Where a screw compressor's drive shaft leaves the air end, this part holds the shaft seal and keeps the roller bearing behind it in place.

Depths run inward from the bell housing's floor, on the coupling's side.

- Bell and casing share a 52 mm bore. The bearing's outer ring, 52 mm outside and 45.4 inside, begins at 14 mm.
- The bell has three M5 threads at radius 39 mm, at 60°, 180° and 300°.
- Oil for bearing and seal enters the bore at 0°, through a groove 6 mm wide, between 9 and 12 mm.
- Seal: 25 × 40 × 7 mm, on a 25 mm shaft at up to 4,700 rpm. It must run true to the bore.
- Outside, a coupling hub 65 mm in diameter turns 7 mm from the bell's face.
- After a stop, up to 12.5 bar can push from inside.
- Hot oil must not leak past the bore.
- 1,500 a year are needed.

Concentricity decides how this is made. I turn it from 6061-T6, with the spigot and the seal's seat cut in one chucking, so the seal runs true to the bore.

- **Spigot.** 51.9 mm centres it in the bore. It is 14 mm long and ends against the bearing's outer ring. Its inside is opened to 46 mm there, so it touches no other part of the bearing.
- **Flange.** It is 92 mm wide and 5 mm thick, which leaves 2 mm to the turning hub.
- **O-ring groove.** At 48.8 mm diameter it leaves 1.6 mm for a 2 mm cord, which is squeezed by 0.4 mm and closes the bore.
- **Oil notches.** There are three in the spigot's end, at 0°, 120° and 240°, each 6 mm wide and 5 mm deep. Without them the spigot would cover the oil groove and starve seal and bearing. A single notch could still do that: the three screws also fit with the housing turned by 120° or 240°, and it would then miss the groove by a third of a turn. With three, one meets the groove whichever way the housing is bolted on.
- **Screws.** At 12.5 bar the ring between bore and shaft is pushed out with 1.25 × 1,633 = 2,040 N, or 680 N for each M5 screw.

The model, in CadQuery:

```python
"""Seal housing."""

import cadquery as cq

GROOVE_W = 2.7
CLEARANCE = {4: 4.5, 5: 5.5, 6: 6.6, 8: 9, 10: 11}
MALE_BEARING = (25, 52, 15)
CASING_LENGTH = 168
MALE_INLET_SEAT = 2 - CASING_LENGTH
OIL_GROOVE = (6, 3)  # width and depth, in the bell
SEAL_FEED = ((47, 0), (22, 0))
BELL_END = -CASING_LENGTH
BELL_WALL = 12
SEAL, SEAL_FLANGE, SEAL_SCREW_R = (25, 40, 7), (92, 5), 39

BELL_FLOOR = BELL_END - BELL_WALL
SEAL_SPIGOT, SEAL_NOTCH = MALE_INLET_SEAT - BELL_FLOOR, 5
CHAMFER = 0.5

(flange, t), spigot, mouth = SEAL_FLANGE, MALE_BEARING[1] - 0.1, SEAL[2] + 2
bore, seat, recess = SEAL[0] + 2, SEAL[1], MALE_BEARING[1] - 6

# Half section as (radius, height), from the bore up the outside and back down the inside
profile = [
    (bore / 2, -t),
    (flange / 2 - CHAMFER, -t),
    (flange / 2, -t + CHAMFER),
    (flange / 2, 0),
    (spigot / 2, 0),
    (spigot / 2, 3),
    (48.8 / 2, 3),
    (48.8 / 2, 3 + GROOVE_W),
    (spigot / 2, 3 + GROOVE_W),
    (spigot / 2, SEAL_SPIGOT - CHAMFER),
    (spigot / 2 - CHAMFER, SEAL_SPIGOT),
    (recess / 2, SEAL_SPIGOT),
    (recess / 2, mouth),
    (seat / 2 + CHAMFER, mouth),
    (seat / 2, mouth - CHAMFER),
    (seat / 2, 1),
    (bore / 2, 1),
]
housing = cq.Workplane("XZ").polyline(profile).close().revolve(360, (0, 0, 0), (0, 1, 0))

# Notches let the oil in: one meets the bell's groove whichever way the screws fit
(feed_start, _), (feed_end, _) = SEAL_FEED
notch = (
    cq.Workplane("XY", origin=((feed_start + feed_end) / 2, 0, SEAL_SPIGOT - SEAL_NOTCH))
    .slot2D(feed_start - feed_end + OIL_GROOVE[0], OIL_GROOVE[0])
    .extrude(SEAL_NOTCH)
)
for turn in (0, 120, 240):
    housing = housing.cut(notch.rotate((0, 0, 0), (0, 0, 1), turn))

# Screw holes through the flange
screws = (
    cq.Workplane("XY", origin=(0, 0, -t))
    .polarArray(SEAL_SCREW_R, 60, 360, 3)
    .circle(CLEARANCE[5] / 2)
    .extrude(t)
)
housing = housing.cut(screws)

result = housing
```
